To find a joint's zero position, a fitter turns it slowly while a spring-loaded feeler rides over a mark. This part is the mark.

- Seat: a reamed 8 mm hole, 8 mm deep, in a machined casting or flange. The seats are iron, aluminium or steel.
- Feeler: 4 mm in diameter, its tip chamfered by 1.5 mm at 45°. At rest it stands 7.5 mm above the seat's surface, and the joint must then turn freely past it.
- The mark must centre the feeler along the direction of travel and leave it free across it.
- It must never come loose or turn, as the zero would be lost.
- It must not wear under repeated probing, in wood dust.
- Five in each robot, 7,500 a year.

The feeler's tip is a 45° cone with a 1 mm flat. A 90° V-notch fits it exactly. Cut 2 mm deep, it lets the tip settle on both flanks 1.5 mm down, before the flat touches the bottom. The notch runs right across the head, so only one direction is measured.

The head is 12 mm in diameter and 6 mm high. That leaves 1.5 mm under the resting feeler, and the joint turns past without contact. It also gives the feeler 3.5 mm of smooth surface on each side of the notch to ride in on, inside the rim's 0.5 mm chamfer.

The shank is 8.03 mm and 7 mm long. Pressed into the reamed 8 mm hole, it can't turn or work loose, and the head's shoulder sets the height.

The pin is turned from 42CrMo4 and hardened, so that the flanks keep their shape. It is blackened against rust.

The part in CadQuery (millimetres):

```python
"""Notch pin."""

import cadquery as cq

NOTCH_SHANK = (8, 7)
NOTCH_D = 12
NOTCH_H = 6
NOTCH_DEPTH = 2
EDGE = 0.5

FIT = 0.01  # the shank is three times this over its hole's 8 mm, for a press fit


def notch_pin(height):
    shank = (
        cq.Workplane("XY")
        .circle((NOTCH_SHANK[0] + 3 * FIT) / 2)
        .extrude(-NOTCH_SHANK[1])
        .faces("<Z")
        .chamfer(EDGE)
    )
    head = cq.Workplane("XY").circle(NOTCH_D / 2).extrude(height).faces(">Z").chamfer(EDGE)
    notch = (
        cq.Workplane("YZ")
        .polyline([(0, height - NOTCH_DEPTH), (NOTCH_DEPTH, height), (-NOTCH_DEPTH, height)])
        .close()
        .extrude(NOTCH_D, both=True)
    )
    return head.union(shank).cut(notch)


result = notch_pin(NOTCH_H)
```
